Provide a durable seat for the rear ball bearing of a servo motor. The bearing is 62 mm outside and 16 mm wide; a wave washer pushes it forward with 220 N, and it must stay free to slide as the shaft grows. It carries 1.0 kN sideways. The aluminium bracket round it has a bore of 68 H7, 18.5 mm deep, and may reach 110 °C. The seat must run true to the bracket's spigot. Yearly need: 3,000.

A bearing that creeps and slides would wear an aluminium bore, so the seat is a ring of C45 steel, turned from tube. It fills the pocket's 18.5 mm, which gives bearing and washer one continuous bore.

The outside is 68.08 mm. From 20 to 110 °C, aluminium outgrows steel by about 10 × 10⁻⁶ × 68 × 90 = 0.06 mm, so a nominal press of 0.08 mm survives. The loosest pair starts at only 0.035 mm and would come free, so the outside is knurled to key into the bracket.

The bore is finished to 62.01 mm after pressing. This removes the distortion of the press and makes the seat true to the spigot, while 0.01 mm of clearance lets the bearing slide. Chamfers of 0.5 mm lead both fits in; the finishing cut leaves 0.3 mm of those in the bore, enough for a bearing whose own corners are round. The model shows the ring as it goes in, bored to 61.6 mm, which leaves about 0.2 mm a side for that cut. A ring turned to 62.01 mm at once would close by only a few hundredths of a millimetre in the press, too little to cut true.

The model, in build123d:

```python
"""Rear liner."""

from build123d import *

LEAD_IN = 0.5
FLANGE_T = 18
FRAME_L = 190
FRAME_END = FLANGE_T + FRAME_L
REAR_BEARING = (30, 62, 16)
REAR_BEARING_AT = 243
LINER_WALL = 3
LINER_PRESS = 0.08
LINER_SLIDE = 0.01
LINER_STOCK = 0.41  # on the bore's diameter, cut away once the ring is pressed in
WAVE_ROOM = 2.5
REAR_BEARING_END = REAR_BEARING_AT + REAR_BEARING[2]


def half_section(points):
    """A half section (radius, z), to be revolved about Z."""
    with BuildSketch(Plane.XZ) as sketch:
        Polygon(*points, align=None)
    return sketch.sketch


def tube_section(bore, outside, z0, z1, edge=0.0):
    a, b = bore / 2, outside / 2
    if not edge:
        return half_section([(a, z0), (b, z0), (b, z1), (a, z1)])
    return half_section([(a + edge, z0), (b - edge, z0), (b, z0 + edge), (b, z1 - edge), (b - edge, z1), (a + edge, z1), (a, z1 - edge), (a, z0 + edge)])


REAR_LINER_D = REAR_BEARING[1] + 2 * LINER_WALL
REAR_HUB_END, REAR_BORE_END = REAR_BEARING_AT - FRAME_END, REAR_BEARING_END + WAVE_ROOM - FRAME_END
REAR_LINER = (REAR_BEARING[1] + LINER_SLIDE - LINER_STOCK, REAR_LINER_D + LINER_PRESS, REAR_BORE_END - REAR_HUB_END)


def ring(bore, outside, length, edge=0.0):
    with BuildPart() as part:
        revolve(tube_section(bore, outside, 0, length, edge), Axis.Z)
    return part.part


result = ring(*REAR_LINER, LEAD_IN)
```
